Two ball bearings carry the hollow shaft of a small motor. Between their inner rings goes a part that holds them apart and passes the clamping force. Its front end is z = 0.

Requirements:
- The inner rings, 15 mm bore and 17.9 mm outside, face each other 20 mm apart. Hold this within 0.05 mm, as it sets the preload of a spring washer.
- The clamping force is 1.1 kN.
- The shaft is 14.98 mm across.
- Standing still around the part are outer rings from 18.3 mm, a washer with a 19.6 mm bore from z 0 to 1, and a tube with a 21.5 mm bore from z 1 to 20.
- Shaft and tube are aluminium and warm up by some 60 K.
- At assembly the part stands loose in the upright tube, on the rear bearing, before the shaft is pushed in from above. The shaft must find its bore unaided.
- 1,500 pieces a year.

The part turns with the shaft and may touch nothing that stands still. Aluminium 6061 grows with the shaft and tube, so the washer's preload hardly shifts with heat. It is a plain lathe part: one end, outside and bore in one chucking, then the other end faced parallel at 20 mm.

The outside is 17.5 mm, inside the rings' 17.9 mm and clear of the fixed outer rings. The bore is 15.1 mm and slides over the shaft. With the bore's chamfers off, the end face has 47 mm², so 1.1 kN presses it with 23 MPa.

A loose tube of 17.5 mm could stand 2 mm off centre in the 21.5 mm bore, and the shaft would land on its end. A collar 21 mm across limits that to 0.25 mm, and the 0.3 mm chamfer in the bore catches the shaft. The collar lies from z 2.5 to 4, beyond the washer, and turns clear of the tube.

CAD program (CadQuery, mm):

```python
"""Bearing spacer. The tube between the two inner rings; z = 0 is its front end."""

import cadquery as cq

LEAD_IN = 0.3
BEARING_BORE = 15
BEARING_W = 5
FRONT_BEARING_Z, REAR_BEARING_Z = 9.5, 34.5
BEARING_SPACER_Z = FRONT_BEARING_Z + BEARING_W
BEARING_SPACER_L, BEARING_SPACER_BORE = REAR_BEARING_Z - BEARING_SPACER_Z, BEARING_BORE + 0.1
COLLAR_D, COLLAR_Z, COLLAR_W = 21, 2.5, 1.5  # centres the spacer in the tube until the shaft comes
HUB_D = 17.5

collar = cq.Workplane("XY").workplane(offset=COLLAR_Z).circle(COLLAR_D / 2).extrude(COLLAR_W)

spacer = (
    cq.Workplane("XY")
    .circle(HUB_D / 2)
    .extrude(BEARING_SPACER_L)
    .union(collar)
    .faces(">Z")
    .workplane()
    .hole(BEARING_SPACER_BORE)
)
rims = cq.selectors.RadiusNthSelector(0) + cq.selectors.RadiusNthSelector(-1)

result = spacer.edges(rims).chamfer(LEAD_IN)
```
